- Leads the wires through the middle of a robot wrist joint, and carries the joint's angle magnet at its far end.
- Datum: z = 0 at the outer end of the bore in the output disc.
- Output disc: 10 mm bore from z = 0 to 6. The tube must turn with it, without play.
- Rotor shaft round the tube: 13 mm bore, z = 7 to 85, up to 3,000 rpm. A polymer sleeve in it, 12 mm nominal bore, z = 79 to 85, runs on the tube.
- Magnet ring: 10 mm bore, 4.4 mm high, seated at z = 87, held by a nut M10 x 0.75, 4 mm high. The magnet's field must not be drawn away.
- Wires: a 2.4 mm bundle that twists by a full turn either way. An insulating bush for a 7 mm hole, 6 mm inside, is pressed 4 mm deep into each end of the tube and keeps the wires off its edges.
- 150 a year.

Aluminium leaves the magnet's field alone, where a steel tube would draw it in. Everything on the part is round, so it is turned from thick tube.

The body is hard-anodised, because the sleeve rubs on it at up to 1.9 m/s, and bare aluminium is soft enough to score and then wear the sleeve. The layer is 0.025 mm thick and half of it grows outward, so the body is turned to 11.855 mm to measure 11.88 mm after coating. Both 10 mm ends are masked, so they keep their turned sizes.

One end is 10.04 mm for a press fit in the 10 mm disc, 6 mm long, up to a shoulder that sets the magnet's height. The body is 11.88 mm, 0.12 mm under the sleeve's nominal bore, because a polymer sleeve closes in when pressed and again when warm. That leaves over 0.5 mm to the spinning shaft elsewhere.

A second shoulder at z = 87 seats the magnet ring. Beyond it a 10 mm end, 8.9 mm long, takes ring and nut, so the joint can be opened again. The tube is 95.9 mm long in all.

The 7 mm bore gives the bundle room to twist and still leaves a 1.5 mm wall at the nut's end, before its thread is cut.

The model, in FreeCAD:

```python
"""Small cable tube."""

import FreeCAD as App
import Part
from FreeCAD import Vector

TIGHT = 0.01  # the press-fit end has twice this on its radius
STANDOFF_L = 20
ENCODER_H = 4.4
PRELOAD_H = 1
SLEEVE_PLAY = 0.06  # off the radius of the cable tube, round which the rotor's sleeve bearing runs


class JointSize:
    """One size of joint. z is its axis, from the output toward the cap; the branch points to +x from z = 0."""

    def __init__(self, seam, spigot_l, gear_height, gear_depth, pilot, stack, winding, bearing, tube, nut_thread, nut_height):
        self.seam = seam
        self.spigot_l = spigot_l
        self.tube = tube
        self.nut_thread = nut_thread
        self.seat = gear_height - seam  # the reducer's flange meets the motor can
        self.gear_end = self.seat + gear_depth
        self.stack_z = self.gear_end + 2 + winding
        self.stack_top = self.stack_z + stack
        self.can_end = self.stack_top + winding + 3
        self.can_top = self.can_end + bearing[2] + 2
        self.front_z = pilot[1] - bearing[2] - seam
        self.board_z = self.can_top + STANDOFF_L
        self.nut_z = self.board_z + ENCODER_H
        self.tube_end = self.nut_z + nut_height + 0.5
        self.disc_floor = self.front_z + seam - PRELOAD_H


SMALL = JointSize(
    seam=47.5, spigot_l=8,
    gear_height=17, gear_depth=8,  # size 14 unit
    pilot=(31, 4), stack=14, winding=4, bearing=(17, 26, 5), tube=(12, 7),
    nut_thread=10, nut_height=4)


def chamfered(corners):
    """The points of an outline; a third number on a corner chamfers it."""
    points = []
    for before, corner, after in zip(corners[-1:] + corners, corners, corners[1:] + corners[:1]):
        here = Vector(corner[0], 0, corner[1])
        if len(corner) == 2:
            points.append(here)
        else:
            for p in (before, after):
                points.append(here + (Vector(p[0], 0, p[1]) - here).normalize() * corner[2])
    return points


def half_section(profile):
    points = chamfered(profile)
    return Part.Face(Part.makePolygon(points + points[:1]))


def cable_tube_profile(j):
    """z = 0 is 8 mm inward of the brief's datum: add 8 to get the brief's z. One end is pressed into the disc, the other carries the magnet ring and its nut."""
    outer, bore, stub = j.tube[0] / 2 - SLEEVE_PLAY, j.tube[1] / 2, j.nut_thread / 2
    seat, end = j.board_z + j.seam, j.tube_end + j.seam
    return [
        (bore, -j.spigot_l),
        (stub + 2 * TIGHT, -j.spigot_l, 0.3),
        (stub + 2 * TIGHT, j.disc_floor),
        (outer, j.disc_floor),
        (outer, seat, 0.3),
        (stub, seat),
        (stub, end, 0.3),
        (bore, end),
    ]


profile = cable_tube_profile(SMALL)  # the body's 11.88 mm is its size after hard anodising; both 10 mm ends are masked

result = half_section(profile).revolve(Vector(0, 0, 0), Vector(0, 0, 1), 360)
Part.show(result)
```
